- Magnet body of a spring-applied brake: it pulls a steel plate across 0.1 mm against 54 N.
- Datum: pole face, z to the rear; 90 degrees is the cable side.
- Coil on its bobbin: 16.6 to 24.4 mm diameter, 11.7 mm long. At 90 degrees a 6 mm wide tongue leads outward, from z = 0.3 to 1.1, with the wire ends behind it.
- Six springs at radius 6.15, 2.5 mm outside, 7.1 mm long when fitted.
- Front: three M2 screws at radius 14.1, at 30, 150 and 270 degrees, reaching z = 3.1.
- Housing: 32.2 mm bore with a seat at z = 15; beyond it the opening narrows to 29.8 mm, floor at z = 19.3. M2 screws come from behind at radius 12.1, at 90, 210 and 330 degrees, reaching z = 15.2.
- A 19 mm shield turns from z = 15 rearward, ahead of a bearing boss. A 7.2 mm shaft passes through.
- Yearly number: 50,000.

Flux runs up an inner pole, across the plate and back down an outer one, so the body is a cup with a core. It is pressed from soft magnetic iron powder and sintered; pockets, threads and slot are cut afterwards and the pole faces ground.

The coil's groove is 16.4 to 24.6 mm in diameter and 12 mm deep. Spring pockets, 2.7 mm wide and 7 mm deep, sit midway in the core and leave 0.7 mm of wall on both sides.

A 20 mm recess, 4.5 mm deep, lets shield and bearing boss reach into the back, which shortens the brake. The web left there is 2.5 mm, or π x 16.4 x 2.5 = 129 mm², against 124 mm² of inner pole.

The outside is 32 mm, stepped to 29.2 mm at z = 15 to sit on the housing's seat. It ends at z = 19, off the floor. A slot 6.1 mm wide and 2.2 mm deep holds the tongue and leaves 1.1 mm behind it for the wires.

CAD program (CadQuery, mm):

```python
"""Brake yoke."""

from math import cos, radians, sin
import cadquery as cq

YOKE_D = 32
YOKE_BORE = 8.2
YOKE_L = 19
COIL_IN_D = 16.4
COIL_OUT_D = 24.6
COIL_DEPTH = 12
YOKE_RECESS_D, YOKE_RECESS_DEPTH, YOKE_BACK_D, YOKE_STEP_L, LEAD_SLOT = 20, 4.5, (29.2, 28.4), 4, (6.1, 2.2)
POST_R, POST_ANGLES, YOKE_SCREW_R, YOKE_SCREW_ANGLES, YOKE_THREAD_L = 14.1, (30, 150, 270), 12.1, (90, 210, 330), 4.5
SPRINGS = 6
SPRING_R = 6.15
POCKET_D = 2.7
POCKET_DEPTH = 7


def polar(r, angle):
    return r * cos(radians(angle)), r * sin(radians(angle))


def circle_of(r, angles):
    return [polar(r, a) for a in angles]


POSTS = circle_of(POST_R, POST_ANGLES)
YOKE_SCREWS = circle_of(YOKE_SCREW_R, YOKE_SCREW_ANGLES)
SPRING_SEATS = circle_of(SPRING_R, range(0, 360, 360 // SPRINGS))


YOKE_SECTION = [(YOKE_BORE / 2, 0), (COIL_IN_D / 2, 0), (COIL_IN_D / 2, COIL_DEPTH), (COIL_OUT_D / 2, COIL_DEPTH), (COIL_OUT_D / 2, 0), (YOKE_D / 2, 0),
                (YOKE_D / 2, YOKE_L - YOKE_STEP_L), (YOKE_BACK_D[0] / 2, YOKE_L - YOKE_STEP_L), (YOKE_BACK_D[1] / 2, YOKE_L),
                (YOKE_RECESS_D / 2, YOKE_L), (YOKE_RECESS_D / 2, YOKE_L - YOKE_RECESS_DEPTH), (YOKE_BORE / 2, YOKE_L - YOKE_RECESS_DEPTH)]

pockets = cq.Workplane("XY").pushPoints(SPRING_SEATS).circle(POCKET_D / 2).extrude(POCKET_DEPTH)
post_holes = cq.Workplane("XY").pushPoints(POSTS).circle(2 / 2).extrude(YOKE_THREAD_L + 1)
screw_holes = (
    cq.Workplane("XY", origin=(0, 0, YOKE_L))
    .pushPoints(YOKE_SCREWS)
    .circle(2 / 2)
    .extrude(-(YOKE_THREAD_L + 1))
)
# holds the bobbin's tongue
lead_slot = cq.Workplane("XY", origin=(0, POST_R, 0)).box(LEAD_SLOT[0], 6, LEAD_SLOT[1], centered=(True, True, False))

yoke = (
    cq.Workplane("XZ")
    .polyline(YOKE_SECTION)
    .close()
    .revolve(360, (0, 0, 0), (0, 1, 0))
    .cut(pockets)
    .cut(post_holes)
    .cut(screw_holes)
    .cut(lead_slot)
)

result = yoke
```
